On a surgeon's planning trolley, a raised housing behind the keyboard holds a disc drive and an emergency stop, and the twin monitor arm stands on it. Datum: x toward the back, y across, z up from the floor.

- It sits on a flat surface at z = 872, which ends at x = 285 behind. The keyboard tray's floor lies ahead of x = −63, and its sloped, rounded edge comes up to the surface at x = −55. The cabinet below is 330 mm wide.
- Monitor arm: foot 68 × 84 mm centred at (170, 0), its underside at z = 945. Four M6 screws come up from below at x = 146 and 194, y = ±24. Monitor leads pass through a 24 mm way in the middle.
- The arm brings about 30 N m, tipping forward.
- Disc drive: 135 × 14 mm front at y = −166, x = 125 to 260, centred on z = 896, 126 mm deep, stuck down with tape.
- Stop button: 22 mm, at y = 165, x = 110, z = 908, 42 mm deep from the wall's outer face.
- Wiped with disinfectant. 40 a year.

One housing has to combine a thin cover, a solid seat for the arm and ledges for the drive. Sintered PA12 makes them in one piece with no mould, which suits 40 a year. It is painted for wiping.

The shell has 4 mm walls and is open below. It slopes from 8 mm high behind the keyboard to 73 mm, the height of the arm's foot.

Under the arm stands a 68 mm square pillar. The long M6 screws pass through it and clamp it between the foot and the cabinet, so the thin top carries nothing. The 30 N m adds about 30,000 ÷ 52,400 = 0.6 MPa at its edge. The 24 mm lead way runs down its middle, and a 16 mm cross hole lets in the leads of drive and stop.

Two ledges, each 12 mm wide, hold the drive at its height. Its mouth has 0.5 mm of room all round, as sintered edges vary.

The part in CadQuery (millimetres):

```python
"""Console."""

import cadquery as cq

BUTTON_HOLE = 22.5
PRINT_GAP = 0.5
CABINET_X = (-255, 285)
CABINET_Y = 165
TABLE_Z = (826, 872)
TROLLEY_STOP = (110, 908)
CONSOLE_X = (-55, 60)
CONSOLE_H = 73
ARM_X = 170
CLEAR = {2: 2.4, 3: 3.4, 4: 4.5, 5: 5.5, 6: 6.6, 8: 9, 10: 11}

DRIVE_X, DRIVE_Z, DRIVE_H, DRIVE_BACK = (125, 260), TABLE_Z[1] + 24, 14, -40


def drive_mouth(gap=0):
    return (
        cq.Workplane("XZ", origin=(0, 4 - CABINET_Y, 0))
        .center(sum(DRIVE_X) / 2, DRIVE_Z)
        .rect(DRIVE_X[1] - DRIVE_X[0] + 2 * gap, DRIVE_H + 2 * gap)
        .extrude(5)
        .edges("|Y")
        .fillet(3 + gap)
    )


z, (front, knee) = TABLE_Z[1], CONSOLE_X
top = z + CONSOLE_H
profile = [(front, z), (CABINET_X[1], z), (CABINET_X[1], top), (knee, top), (front, z + 8)]
hollow = [
    (front + 8, z),
    (CABINET_X[1] - 4, z),
    (CABINET_X[1] - 4, top - 4),
    (knee + 1, top - 4),
    (front + 8, z + 8),
]

part = (
    cq.Workplane("XZ")
    .polyline(profile)
    .close()
    .extrude(CABINET_Y, both=True)
    .edges("|Y").edges(">Z").edges(">X").fillet(6)
    .edges("|Y").edges(">Z").edges("<X").fillet(30)
    .edges("|Y").edges("<X").edges(">Z").fillet(3)
)
part = part.cut(
    cq.Workplane("XZ")
    .polyline(hollow)
    .close()
    .extrude(CABINET_Y - 4, both=True)
    .edges("|Y").edges(">Z").edges("<X").fillet(26)
)

arm = cq.Workplane("XY", origin=(ARM_X, 0, z))
part = part.union(arm.rect(68, 68).extrude(CONSOLE_H - 3).edges("|Z").fillet(10))
part = part.cut(arm.rarray(48, 48, 2, 2).circle(CLEAR[6] / 2).extrude(CONSOLE_H))
part = part.cut(arm.circle(24 / 2).extrude(CONSOLE_H))

for x in (DRIVE_X[0] + 4, DRIVE_X[1] - 16):
    # ledges of the disc drive
    ledge = cq.Workplane("XY").box(
        12, DRIVE_BACK - (3 - CABINET_Y), DRIVE_Z - DRIVE_H / 2 - (z + 10), centered=False
    )
    part = part.union(ledge.translate((x, 3 - CABINET_Y, z + 10)))

# for its cable and the stop button's
part = part.cut(
    cq.Workplane("XZ", origin=(0, 34, 0)).moveTo(ARM_X, DRIVE_Z).circle(16 / 2).extrude(68)
)
part = part.cut(
    cq.Workplane("XZ", origin=(0, CABINET_Y, 0))
    .moveTo(*TROLLEY_STOP)
    .circle((BUTTON_HOLE + 0.3) / 2)
    .extrude(4)
)
part = part.cut(drive_mouth(PRINT_GAP))

result = part
```
